Design the sprung contact between a 4.0 mm round pin and the brass socket round it, for 38 A in air at up to 85 °C. It sits in a recess 4.9 mm in diameter and 8.6 mm long, with square shoulders at both ends, and has to get there through a 4.6 mm mouth. A guide bore behind the recess keeps the pin within 0.05 mm of centre. The pin slides in and out along the axis and turns 90° once in, and the contact may add no more than about 10 N to the push. Both mating surfaces are tinned. Volume is 300,000 a year.

Many light contacts share the current better than a few stiff ones, so the band has nine slats at about 4.2 A each. It is stamped from 0.15 mm beryllium copper strip in spring temper, then tinned over nickel.

Each slat is 1 mm wide and bowed inward over 5.6 mm, with crests that close to 3.78 mm. The pin flattens them by 0.13 mm, tin included. That stresses them between 480 MPa with free ends and 960 MPa with held ends, under the strip's 1,030, but only while the pin is centred. At 0.05 mm off centre it flattens the nearest slats by 0.18 mm, for 660 to 1,330 MPa. Their feet are free, yet a rail that held the other end fast would still bring them to 1,140, so they may yield there and lose force. I expect 2 to 2.5 N per slat on a centred pin, to be tested, and again after the pin has been pressed to one side; at a friction of 0.4 the nine then drag about 8 N.

One 1.6 mm rail joins the slats, and their other ends are free. The rail is a ten-sided ring with one side left open. To pass the mouth it must shrink from 4.97 to 4.6 mm, which takes 1.2 mm of girth, and the gap is 1.8 mm. At 8.4 mm long, it sits between the shoulders with 0.2 mm of play.

CAD program (CadQuery, mm):

```python
"""Lamella band."""

from math import atan2, cos, sqrt, tan
import cadquery as cq

NOSE_D = 8.2
PIN_D = 4
BAND_T, RAIL_Z, RAIL_W, FOOT_Z, FOLD_R = 0.15, 3.1, 1.6, -3.7, 0.55
SLATS, SLAT_W, SLAT_SPAN, SLAT_R, SLAT_GRIP = 9, 1, 5.6, 1.5, 0.125
RECESS_D = 4.9
FACETS = SLATS + 1  # one is left open, so that the band closes to pass the socket's mouth
BAND_FLAT = sqrt(RECESS_D**2 - SLAT_W**2) / 2 - BAND_T  # the slats' feet bear on the recess; the rail's corners press into it
BOW = BAND_FLAT - PIN_D / 2 + SLAT_GRIP

middle = BAND_FLAT + BAND_T / 2
tilt = atan2(BOW, SLAT_SPAN / 2)
miter = BAND_T / 2 * tan(tilt / 2)
half = BAND_T / 2 / cos(tilt)  # half the sheet, measured along x at the bow


def is_bend(edge):
    return abs(edge.Center().z) < (SLAT_SPAN / 2 + RAIL_Z) / 2


def is_hollow(edge):
    """On the hollow side of its bend."""
    return middle - BOW < edge.Center().x < middle


slat = (
    cq.Workplane("XZ", origin=(0, SLAT_W / 2, 0))
    .polyline([
        (BAND_FLAT, FOOT_Z),
        (BAND_FLAT, -SLAT_SPAN / 2 - miter),
        (middle - BOW - half, 0),
        (BAND_FLAT, SLAT_SPAN / 2 + miter),
        (BAND_FLAT, RAIL_Z),
        (BAND_FLAT + BAND_T, RAIL_Z),
        (BAND_FLAT + BAND_T, SLAT_SPAN / 2 - miter),
        (middle - BOW + half, 0),
        (BAND_FLAT + BAND_T, -SLAT_SPAN / 2 + miter),
        (BAND_FLAT + BAND_T, FOOT_Z),
    ])
    .close()
    .extrude(SLAT_W)
    .edges("|Y").filter(lambda e: is_bend(e) and is_hollow(e)).fillet(SLAT_R)
    .edges("|Y").filter(lambda e: is_bend(e) and not is_hollow(e)).fillet(SLAT_R + BAND_T)
)


def facets(wall):
    return (
        cq.Workplane("XY", origin=(0, 0, RAIL_Z))
        .polygon(FACETS, 2 * (BAND_FLAT + wall) / cos(tan(0) + atan2(0, -1) / FACETS))
        .extrude(RAIL_W)
        .edges("|Z").fillet(FOLD_R + wall)
        .rotate((0, 0, 0), (0, 0, 1), 180 / FACETS)
    )


# rail
band = facets(BAND_T).cut(facets(0))
turn = cq.Location((0, 0, 0), (0, 0, 1), 180 - 360 / FACETS)
end = [(turn * cq.Location((d / 2, SLAT_W / 2, 0))).toTuple()[0][:2] for d in (PIN_D, NOSE_D)]
seam = (
    cq.Workplane("XY", origin=(0, 0, RAIL_Z))
    .polyline(end + [(x, -y) for x, y in end[::-1]])
    .close()
    .extrude(RAIL_W)
)
band = band.cut(seam)  # open seam

for i in range(SLATS):
    band = band.union(slat.rotate((0, 0, 0), (0, 0, 1), (i + 1) * 360 / FACETS - 180))

result = band
```
